Raised conveyors stand on sheet-steel legs with screw-in levelling feet. This part closes the leg's lower end and holds the foot.

- Leg: a channel of 3 mm sheet, 50 x 56 mm outside at the bottom.
- The same part also goes under 40 x 40 mm square tubes that prop a tray.
- Levelling foot: M16 stud, 100 mm of thread, locked by a nut from below.
- Load: 6 kN straight down per foot, if one pair of legs takes a whole 1,200 kg pallet.
- The height is set on site with the conveyor standing.
- Painted with the legs; 400 a year.

The foot pushes up in the middle while the leg's thin walls carry at the edges, so the plate must be thick enough to bridge between them and to hold the thread. At 20 mm it gives the M16 stud 1.25 diameters of thread, and no separate nut is needed, which nobody could hold inside the closed square tubes.

The outline is 50 x 56 mm with 5 mm corners, the same as the leg's end, so nothing sticks out. Under a 40 mm tube it leaves a ledge of 5 to 8 mm for the weld.

It is laser-cut from S235 plate, which welds well to the legs, and tapped through. The thread is masked when the stand is painted.

CAD program (FreeCAD, mm):

```python
"""Foot plate."""

import FreeCAD as App
import Part
from FreeCAD import Vector

LEG_W = 50
LEG_FOOT_W = 56
FOOT_T = 20

plate = Part.makeBox(LEG_W, LEG_FOOT_W, FOOT_T, Vector(-LEG_W / 2, -LEG_FOOT_W / 2, 0))
corners = [e for e in plate.Edges if e.BoundBox.ZLength > FOOT_T / 2]
plate = plate.makeFillet(5, corners)
plate = plate.cut(Part.makeCylinder(16 / 2, 2 * FOOT_T, Vector(0, 0, -FOOT_T / 2)))

result = plate
Part.show(result)
```
